Thumb rest for the control stick of a toy's transmitter. All heights are from the stick's pivot, along the stick.

It sits on a stem that ends in a shoulder, 7.4 mm across, at 22.4 mm. From there a tip 4.8 mm across rises to 25.6 mm, with 0.5° of taper. The tip has a flat, 1.8 mm from the axis, from 23.2 mm up. A 1.7 × 6 mm tapping screw enters it from above; its head is 3.2 mm across and 1.4 mm high.

The stick swings 25° each way on two crossed axes. A fixed bezel round it stays within 17.5 mm of the pivot. The transmitter's height leaves room up to about 37 mm.

A thumb pushes the rim sideways with up to 20 N, and may be damp. It must neither slip nor feel the screw. We build 400,000 a year.

A damp thumb has to push sideways without slipping, so the cap is 21.5 mm wide, with a dished top and 40 teeth round the rim. The dish is 0.6 mm deep.

It is injection moulded in ABS as a thin shell round a hub, because a solid disc would sink on top. The hub's socket fits the tip with 0.05 mm of play and has a matching flat, so the cap can't turn. A 20 N push bears on about 15 mm² of the tip, or 1.3 MPa on average.

The screw clamps a 1.2 mm floor onto the tip's end. The hub stops 0.1 mm short of the shoulder. The socket's flat starts at 23.4 mm, so the step at its foot clears the tip's step by 0.2 mm. Moulding tolerances can use up a gap of 0.05 mm, and the cap would then seat on the step instead of the floor.

The screw's head lies in a well and ends 1.2 mm below the dish. With the cap's top at 29 mm it would end only 0.2 mm below. That is too little: the well is over 4 mm wide, and the skin of a pressed thumb sinks in further and feels the head. So the top is at 30 mm, still well under the 37 mm, and the rim is raised with it. If the top rose alone, the rim's side would bulge by 0.05 mm and catch in the mould.

The rim's lower edge is at 25.3 mm, outside the bezel's 17.5 mm at every angle.

The part in FreeCAD (millimetres):

```python
"""Stick cap."""

import math
import FreeCAD as App
import Part
from FreeCAD import Vector

DRAFT = 1
SMALL_CLEAR = 1.9
STEM_D, STEM_SHOULDER, STEM_TIP_D, STEM_TOP, STEM_FLAT = 8.6, 22.4, 4.8, 25.6, 1.8  # heights from the pivot
THUMB_D, THUMB_RIM, THUMB_TOP, THUMB_TEETH, THUMB_FLOOR, THUMB_DISH = 21.5, 25.3, 30.3, 40, 1.2, 0.9
AXIS = Vector(0, 0, 1)


def drum(d, z0, z1, lean=DRAFT):
    """A round boss, d across at z0, that narrows toward z1."""
    r1 = d / 2 - abs(z1 - z0) * math.tan(math.radians(lean))
    return Part.makeCone(d / 2, r1, abs(z1 - z0), Vector(0, 0, z0), Vector(0, 0, z1 - z0))


def stem_tip(play, z0):
    """The stem's tip, with the flat that keeps the cap from turning."""
    tip = drum(STEM_TIP_D + 2 * play, z0, STEM_TOP, DRAFT / 2)
    step = STEM_TOP - 2.4 + 4 * play  # the socket's step stays clear of the tip's
    flat = Part.makeBox(8, 4 - STEM_FLAT - play, STEM_TOP + 1 - step, Vector(-4, STEM_FLAT + play, step))
    return tip.cut(flat)


def polyline(points, y=0):
    """A line through (x, z) points, upright at y."""
    return Part.makePolygon([Vector(x, y, z) for x, z in points])


def arc(*points):
    """An arc through three (x, z) points."""
    return Part.Arc(*[Vector(x, 0, z) for x, z in points]).toShape()


r, hub = THUMB_D / 2, STEM_D / 2 - 0.6
profile = Part.Wire([
    polyline([(r - 1.4, THUMB_RIM), (r, THUMB_RIM), (r - 0.1, THUMB_RIM + 1.4)]),
    arc((r - 0.1, THUMB_RIM + 1.4), (r - 1.1, THUMB_TOP - 1.5), (r - 3.2, THUMB_TOP - 0.5)),
    polyline([(r - 3.2, THUMB_TOP - 0.5), (r - 4.4, THUMB_TOP - 0.3)]),
    arc((r - 4.4, THUMB_TOP - 0.3), (hub, THUMB_TOP - THUMB_DISH + 0.22), (0, THUMB_TOP - THUMB_DISH)),  # the dish for the thumb
    polyline([(0, THUMB_TOP - THUMB_DISH), (0, STEM_SHOULDER + 0.1), (hub, STEM_SHOULDER + 0.1), (hub + 0.1, THUMB_TOP - 2.1),
              (r - 3.4, THUMB_TOP - 2), (r - 1.6, THUMB_RIM + 1.4), (r - 1.4, THUMB_RIM)]),
])
cap = Part.Face(profile).revolve(Vector(), AXIS, 360)
cap.rotate(Vector(), AXIS, 180 / THUMB_TEETH)  # the seam falls in a groove, so that each tooth stays whole

# between the teeth of its rim
outline = polyline([(r - 0.45, THUMB_RIM - 1), (r - 0.5, THUMB_RIM + 1.4), (r - 1.4, THUMB_TOP - 1.8), (r - 3.9, THUMB_TOP - 0.3),
                    (r - 3.9, THUMB_TOP + 1), (r + 1, THUMB_TOP + 1), (r + 1, THUMB_RIM - 1), (r - 0.45, THUMB_RIM - 1)], y=-1)
groove = Part.Face(outline).extrude(Vector(0, 2, 0))

# the groove is 0.5 wide at the rim and widens upward
z0, z1 = THUMB_RIM - 2, THUMB_TOP + 2
w0, w1 = [0.25 + (z - THUMB_RIM) * math.tan(math.radians(2 * DRAFT)) for z in (z0, z1)]
wedge = Part.makePolygon([Vector(0, -w0, z0), Vector(0, w0, z0), Vector(0, w1, z1), Vector(0, -w1, z1), Vector(0, -w0, z0)])
groove = groove.common(Part.Face(wedge).extrude(Vector(r + 2, 0, 0)))

cap = cap.cut([groove.rotated(Vector(), AXIS, (i + 0.5) * 360 / THUMB_TEETH) for i in range(THUMB_TEETH)])
cap = cap.cut([
    stem_tip(0.05, STEM_SHOULDER),
    Part.makeCylinder(SMALL_CLEAR / 2, THUMB_TOP - STEM_TOP + 1, Vector(0, 0, STEM_TOP - 1)),
    drum(4.3, THUMB_TOP + 1, STEM_TOP + THUMB_FLOOR),
])

result = cap.removeSplitter()
Part.show(result)
```
